Under each lift rotor of a spraying drone, a stiff pipe brings liquid down to a nozzle. Its upper end screws 12 mm deep into a head with an M12 × 1 thread, sealed and locked with anaerobic thread sealant; the head's lower face is the datum. The nozzle body's top face lies 85 mm below, and it takes 7 mm of the same thread. There the pipe's end face must press on an O-ring, 5 mm inside and 3 mm thick. A 10 mm high lock nut sits on the thread above the body. The pipe carries 0.6 L/min of crop chemicals at 3 bar. A knock in loading is taken as 50 N sideways, 136 mm below the datum. Each year 1,600 are fitted.

The length follows from the joints: 12 + 85 + 7 = 104 mm. Both ends carry 18 mm of M12 × 1 thread. At the bottom that covers the nozzle body and the lock nut; at the top it is more than the head needs, so the pipe can go in either way up.

The bore is 6 mm. Flow is slow there, about 0.35 m/s. A wider bore would take away the end face that squeezes the O-ring, whose cord runs on an 8 mm circle.

The knock gives 50 N × 136 mm = 6.8 N·m at the head. At the thread's root, about 10.8 mm across, the section modulus is 111 mm³ and the stress 61 MPa, which 6061-T6 bears easily.

It is turned from bar or thick tube and weighs 24 g. Anodising guards it against mixes between about pH 4 and 8.5. Stronger acids and alkalis dissolve the film, and copper fungicides pit the aluminium wherever the film is scratched. Flushing with clean water after each day's spraying slows both but stops neither, so the aluminium pipe doesn't suit every crop chemical: for such mixes it must be turned from 316 stainless steel, to the same sizes, and then weighs 70 g. A 0.7 mm chamfer at each end starts the thread.

The part in CadQuery (millimetres):

```python
"""Lance, upright. Heights count from the floor that the drone stands on; the datum, the head's lower face, is at z = 165."""

import cadquery as cq

LANCE_D = 12
LANCE_BORE = 6
LANCE_TOP = 177
LANCE_END = 73
EDGE = 0.7

result = (
    cq.Workplane("XY", origin=(0, 0, LANCE_END))
    .circle(LANCE_D / 2)
    .extrude(LANCE_TOP - LANCE_END)
    .faces("<Z or >Z")
    .edges()
    .chamfer(EDGE)
    .faces(">Z")
    .workplane(origin=(0, 0, LANCE_TOP))
    .hole(LANCE_BORE)
)
```
